Slack low-voltage and earth leads hang in front of a mains circuit board, and this part keeps the two apart. Service staff want to see the board behind it.

Datum: the middle of the board, 276 wide and 160 high, x right, y up. The shield's seat is 35 mm in front of the board, on M3 fixings at (±110, ±58).

- A cable bar's ties stand forward through the seat plane, between x = -99 and 96 and y = 43 and 49. Live lugs near there are already sleeved.
- Low-voltage plugs at x = -50 to 65, y = -71 to -61 must stay within reach.
- It carries a push-in ribbon clamp, with two 4.8 mm holes at (26, -48) and (26, -36).
- Leads are tied to it at (-64, -72) and (93, -52).

3,000 a year, indoors, flame-retardant.

Clear polycarbonate V0 lets staff see the board, insulates, and doesn't spread fire. At 1 mm it is stiff enough between its four fixings and can be cut on a steel-rule die in one stroke, with all its holes.

The blank is 268 x 146 mm, from y = -80 to 66. An upper notch, 204 mm wide and 25 mm deep, clears the cable ties. A lower one, 134 x 26 mm, runs from x = -54 to 80 and leaves the plugs open. Between it and the nearest clamp hole 3.6 mm of sheet remain.

Fixing holes are 4 mm for M3, which takes up the spread of the four supports. Each tie has two 5 mm holes, 9 mm apart. All corners are rounded to R3, so that no crack starts in the notches.

The part in CadQuery (millimetres):

```python
"""Board shield."""

import cadquery as cq

WIDE_M3 = 4
DISPLAY_PLUG_AT = 128
SINK_Z = 170
POST_PITCH = (220, 92)
STANDOFF_PITCH = (POST_PITCH[0] / 2, 116)
BOARD = (276, 160)
SHIELD, SHIELD_T, SHIELD_R = (268, 146), 1, 3  # from the board's lower edge up, between its live metal and the cover's slack leads
SHIELD_NOTCHES = ((0, 1, 204, 25), (13, -1, 134, 26))  # x, edge, wide, deep: for the lead bar's ties, and over the low-voltage plugs


def grid(dx, dy, nx=2, ny=2, at=(0, 0)):
    return [(at[0] + (i - (nx - 1) / 2) * dx, at[1] + (j - (ny - 1) / 2) * dy) for i in range(nx) for j in range(ny)]


TIE_HOLE = 5
TIE_HOLE_PITCH = 9
MOUNT_HOLE = 4.8
SHIELD_TIE_AT = ((-64, -72), (93, -52))  # the current transformer's leads, and the cover's earth lead
RIBBON_CLAMP_X = 26
RIBBON_CLAMP_PITCH = 12
STANDOFF_HOLES = grid(*STANDOFF_PITCH, 3, 2)
SHIELD_HOLES = [hole for hole in STANDOFF_HOLES if hole[0]]
RIBBON_CLAMP_AT = (RIBBON_CLAMP_X, DISPLAY_PLUG_AT - SINK_Z)

middle = (SHIELD[1] - BOARD[1]) / 2
shield = cq.Workplane("XY").center(0, middle).rect(*SHIELD).extrude(SHIELD_T)
for x, edge, wide, deep in SHIELD_NOTCHES:
    notch = cq.Workplane("XY").center(x, middle + edge * SHIELD[1] / 2).rect(wide, 2 * deep).extrude(SHIELD_T)
    shield = shield.cut(notch)
shield = shield.edges("|Z").fillet(SHIELD_R)

ties = [hole for at in SHIELD_TIE_AT for hole in grid(TIE_HOLE_PITCH, 0, 2, 1, at)]
for points, d in ((SHIELD_HOLES, WIDE_M3), (ties, TIE_HOLE), (grid(0, RIBBON_CLAMP_PITCH, 1, 2, RIBBON_CLAMP_AT), MOUNT_HOLE)):
    shield = shield.cut(cq.Workplane("XY").pushPoints(points).circle(d / 2).extrude(SHIELD_T))

result = shield
```
